A scissor lift on a sewer crawler has pins that travel along straight slots, and this part runs between pin and slot. The stainless steel pin is 7.95 mm thick. The slot is 12.2 mm high in an anodised aluminium rail 10 mm thick, and the lift's arm passes 2 mm from the rail's face. The part must also keep arm and rail from rubbing. It travels up to about 100 mm at no more than 15 mm/s, in silty water and without regular greasing. If someone leans on one edge of the raised lift, a single slider carries about 320 N. Production takes 480 a year.

Slow travel, dirty water and no grease point to a plastic bush rather than a ball bearing, whose races the silt would spoil. Acetal slides dry on anodised aluminium and stainless steel and hardly swells in water. It is turned from bar.

The body is 12 mm across, 0.2 less than the slot, so it can slide or roll without jamming. The 8.1 mm bore leaves 0.15 mm on the pin. At 9.6 mm long it uses nearly the whole rail without standing out behind it. The bore then bears 320 / (8.1 × 9.6) = 4.1 MPa, low for acetal.

A 17 mm flange, 1.8 thick, fills the gap between arm and rail but for 0.2 mm. It takes the side rub, and the arm keeps the slider in its slot, so it needs no clip.

The part in CadQuery (millimetres):

```python
"""Slider."""

import cadquery as cq

ROD_D = 8
ROLLER_D = 12
ROLLER_FLANGE = 1.8
RAIL_T = 10
BUSH_BORE = ROD_D + 0.1

bore = BUSH_BORE
outside = ROLLER_D
length = RAIL_T - 0.4
flange_d = 17
flange_t = ROLLER_FLANGE

flange = cq.Workplane("XY").circle(flange_d / 2).extrude(flange_t)

bush = (
    cq.Workplane("XY")
    .circle(outside / 2)
    .extrude(-length)
    .faces("<Z")
    .edges()
    .chamfer(0.4)
    .union(flange)
    .faces(">Z")
    .workplane(origin=(0, 0, 0))
    .hole(bore)
    .edges("%CIRCLE")
    .edges(cq.selectors.RadiusNthSelector(0))
    .chamfer(0.2)
)

result = bush
```
